Please design the nut that secures the discharge tube of an acid dispenser to its valve. It is tightened by hand at assembly, before a cover goes on.

The valve ends in a horizontal nose of PFA. Measured back from the nose's tip:
- 0 to 3 mm: a plain cone, 5.3 mm in diameter at the tip and 6.4 mm at its foot, 10° to the axis
- 3 to 12.5 mm: an M8 x 1 external thread
- 13.25 mm: the face of the valve's barrel

The tube is FEP, 4 mm outside, and is pushed through the loose nut into the nose's 3.8 mm bore. Squeezing the cone must close the nose on it.

The cover leaves 6.0 mm above the nose's axis and, near the tip, 5.9 mm to each side. Pressure in the tube can reach 2.5 bar. The nut is outside the liquid but may meet a drop of acid if the joint weeps; the range is 15 to 40 °C. We build 3,000 dispensers a year with one nut in each.

Pressure pushes the tube out with only 0.25 MPa x 12.6 mm² = 3.1 N, so the nut's task is to keep the soft nose closed on the tube.

Inside, a cone with the same 10° slope narrows from 6.0 to 4.95 mm. It begins to bear with 1 mm still to go before the nut's floor or thread shoulder meets the nose. That millimetre is one turn, and it closes the cone by 2 x tan 10° = 0.35 mm. The end hole is 4.2 mm, so the nut turns without dragging the tube round.

The M8 x 1 thread engages over 8 mm. Fully tightened, the nut still clears the barrel by more than 1 mm.

Outside it tapers from 10.8 to 10.2 mm, which fits under the cover and gives draft. Twelve shallow flutes give the fingers a grip where a hexagon's corners would take up room.

I mould it in polypropylene on an unscrewing core. The liquid doesn't normally reach it, so a fluoropolymer isn't needed.

The model, in build123d:

```python
"""Tube nut."""

from math import radians, tan
from build123d import *

NOSE_M = 8
NOSE_CONE = 73
NOSE_END = 76
HOSE_D = 4


def section(points, plane=Plane.XZ):
    """A flat face through the points."""
    return plane * Face(Wire.make_polygon(points))


def spin(points, mode=Mode.ADD):
    """Revolves a closed contour of (diameter, height) about Z."""
    revolve(section([(d / 2, z) for d, z in points]), Axis.Z, mode=mode)


def flutes(count, d, foot, top):
    """Round grooves about Z whose floors run from foot to top, each (diameter, height)."""
    a, b = (Vector((across + d) / 2, 0, z) for across, z in (foot, top))
    groove = Solid.make_cylinder(d / 2, (b - a).length, Plane(a, z_dir=b - a))
    with PolarLocations(0, count, 180 / count):
        add(groove, mode=Mode.SUBTRACT)


TUBE_NUT_THREAD, TUBE_NUT_TRAVEL = 8, 1

# z = 0 is the foot of the nose's cone as the nut comes to bear on it; the nose's tip is then at z = 3, and the barrel lies toward -Z
floor, narrowing = NOSE_END - NOSE_CONE + TUBE_NUT_TRAVEL, 2 * tan(radians(10))
with BuildPart() as p:
    spin([(NOSE_M, -TUBE_NUT_THREAD), (10.8, -TUBE_NUT_THREAD), (10.2, floor + 1.5), (HOSE_D + 0.2, floor + 1.5), (HOSE_D + 0.2, floor),
          *((6.36 - z * narrowing, z) for z in (floor, TUBE_NUT_TRAVEL)), (NOSE_M, TUBE_NUT_TRAVEL)])
    flutes(12, 1.5, (10.3, -TUBE_NUT_THREAD - 1), (9.5, floor + 2.5))

result = p.part
```
